Everything heavy in a survey drone's fuselage stands on one floor, 60 a year, and these positions run aft from the firewall. Cross frames, 4 mm thick, end at 12, 74, 214, 335, 531, 696, 882, 944 and 1,034 mm; the floor lies on their bars, between legs 168 mm apart in front and 152 mm at the last, with 12 mm inner corner radii. Two batteries, 116 mm wide together, are strapped at 51 and 171 mm, and a third, 128 mm wide, at 835 mm. A camera or 4 kg payload bolts down on 108 x 72 mm around 265 mm, with a 62 mm lens passing through, a parachute on 114 x 90 mm around 941 mm, and a fuse at 96 and 150 mm, 69 mm right. A full 4.5 kg petrol tank, 357 mm long, is centred at 510 mm. Flight loads reach 3.8 g.

I cut the floor from one sheet of 4 mm plywood, 1,042 mm long and 156 mm wide, because a continuous floor also ties the frames together. A laser makes every slot and hole in one pass. Varnish protects it under the tank.

Notches in both edges let it drop past the frames' rounded corners, and from 894 mm aft it narrows to 142 mm at its end. Slots beside each battery take 20 mm straps. The bolt holes are 4 mm, for tee nuts driven in from below, and the lens has a 70 mm opening.

Four windows save weight. The tank sets their limit: at 3.8 g it puts 0.47 N/mm on the longest span, 192 mm between frames, which gives 2,170 N mm. Beside the 96 mm window 60 mm of width is left, with a section modulus of 160 mm³, so the stress is 14 MPa. Three-ply birch of this thickness bears about 60 MPa along its face grain but only about 10 MPa across it, so the floor must be birch, cut with the face grain running lengthwise. The windows have 20 mm corner radii.

CAD program (build123d, mm):

```python
"""Floor. x points to the aircraft's left, y aft and z up from the underside; the firewall's rear face is at y = -476, so a position aft of it is y + 476."""

from functools import cache
from build123d import *

GLUE = 0.1  # bond line
NOSE_Y = -485
CONE_Y = 940
END_Y = 1235
WAIST_Z = 376
BELLY_Z = 250
HULL = (
    (NOSE_Y, 101, 50, BELLY_Z, 413, WAIST_Z, 4, 3),
    (-420, 101, 50, BELLY_Z, 418, WAIST_Z, 4, 3.2),
    (-300, 101, 50, BELLY_Z, 421, WAIST_Z, 4, 3.4),
    (-120, 101, 50, BELLY_Z, 422, WAIST_Z, 4, 3.4),
    (120, 101, 50, BELLY_Z, 419, WAIST_Z, 4, 3.4),
    (300, 101, 50, BELLY_Z, 418, WAIST_Z, 4, 3.2),
    (540, 94, 46, BELLY_Z, 417, WAIST_Z, 4, 3),
    (660, 84, 38, 263, 416, WAIST_Z, 3.6, 2.8),
    (800, 70, 26, 294, 416, WAIST_Z, 3.2, 2.6),
    (CONE_Y, 54, 14, 326, 416, WAIST_Z, 2.8, 2.4),
    (1060, 38, 7, 347, 416, 380, 2.4, 2.2),
    (1160, 24, 4, 361, 415, 386, 2.2, 2),
    (1215, 14, 2, 371, 411, 391, 2, 2),
    (END_Y, 6, 1, 383, 401, 392, 2, 2),
)
FIREWALL = 9
FRAME = 4
FLOOR = 4
FLOOR_HALF = 78
FRAME_Y = (-464, -402, -262, -141, 55, 220)
GEAR_FRAME_Y = (406, 468)
CHUTE_FRAME_Y = 558
FLOOR_FRAMES = (*FRAME_Y, *GEAR_FRAME_Y, CHUTE_FRAME_Y)
FLOOR_WINDOWS, FLOOR_WINDOW_R = ((-338, 70, 96), (-45, 96, 156), (135, 96, 126), (513, 80, 60)), 20  # under batteries, tank and parachute: y, width, length
FRAME_LEG = 17
FRAME_R = 12
PACK_WIDE = 58
AVIONICS_PACK, AVIONICS_PACK_Y = (128, 44, 74), 359
STRAP_WIDE, STRAP, PACK_STRAP_Y = 20, 1.2, (-425, -305)
CAMERA_Y = -211
CAMERA_HOLES = (108, 72)
WINDOW_D = 70
CHUTE_Y = 465
CHUTE_HOLES = (114, 90)
SOCKET_Y = (-384, -322)
FUSE_AT = (-69, sum(SOCKET_Y) / 2)
FUSE_PITCH = 54
TEE_NUT = {3: (4, 4, 10, 1), 5: (6.5, 8, 15, 1.2)}  # by thread: barrel's diameter and length, flange's diameter and thickness
CUT = Mode.SUBTRACT


def grid(size):
    return [(a * size[0] / 2, b * size[1] / 2) for a in (1, -1) for b in (1, -1)]


def faired(rows, y):
    """The row at y, on curves that pass through the given rows and never overshoot them."""
    k = max(0, min(sum(r[0] <= y for r in rows) - 1, len(rows) - 2))
    rate = lambda j, i: (rows[j + 1][i] - rows[j][i]) / (rows[j + 1][0] - rows[j][0])

    def slope(j, i):
        a, b = rate(max(j - 1, 0), i), rate(min(j, len(rows) - 2), i)
        return 2 * a * b / (a + b) if a * b > 0 else 0

    h = rows[k + 1][0] - rows[k][0]
    t = (y - rows[k][0]) / h
    return (y, *((1 + 2 * t) * (1 - t) ** 2 * rows[k][i] + t * (1 - t) ** 2 * h * slope(k, i) + t * t * (3 - 2 * t) * rows[k + 1][i] + t * t * (t - 1) * h * slope(k + 1, i) for i in range(1, len(rows[0]))))


FUSE_SCREWS = [(FUSE_AT[0], FUSE_AT[1] + side * FUSE_PITCH / 2) for side in (1, -1)]
FLOOR_NUTS = [(x, middle + y) for middle, holes in ((CHUTE_Y, CHUTE_HOLES), (CAMERA_Y, CAMERA_HOLES)) for x, y in grid(holes)] + FUSE_SCREWS


def frame_half(y):
    """Half the width between a frame's legs."""
    return round(faired(HULL, y)[1]) - FRAME_LEG


@cache
def make_floor():
    """Lies on the frames' bars, notched round their corners; from the nose it carries two batteries, camera, tank, third battery and parachute."""
    front, waist, rear = NOSE_Y + FIREWALL, GEAR_FRAME_Y[0] + 12, CHUTE_FRAME_Y + 8
    with BuildPart() as floor:
        with BuildSketch():
            Polygon((-FLOOR_HALF, front), (FLOOR_HALF, front), (FLOOR_HALF, waist), (FLOOR_HALF - 7, rear), (7 - FLOOR_HALF, rear), (-FLOOR_HALF, waist), align=None)
            with Locations(*[(side * (frame_half(y) - FRAME_R + 20), y - FRAME / 2) for y in FLOOR_FRAMES for side in (1, -1)]):
                Rectangle(40, FRAME + 2 * GLUE, mode=CUT)
            straps = [*((PACK_WIDE, y) for y in PACK_STRAP_Y), (AVIONICS_PACK[0] / 2, AVIONICS_PACK_Y)]
            with Locations(*[(side * (half + STRAP / 2), y) for half, y in straps for side in (1, -1)]):
                SlotCenterToCenter(STRAP_WIDE + 1, FLOOR, rotation=90, mode=CUT)
            for y, wide, long in FLOOR_WINDOWS:
                with Locations((0, y)):
                    RectangleRounded(wide, long, FLOOR_WINDOW_R, mode=CUT)
            with Locations(*FLOOR_NUTS):
                Circle(TEE_NUT[3][0] / 2, mode=CUT)
            with Locations((0, CAMERA_Y)):
                Circle(WINDOW_D / 2, mode=CUT)
        extrude(amount=FLOOR)
    return floor.part


result = make_floor()
```
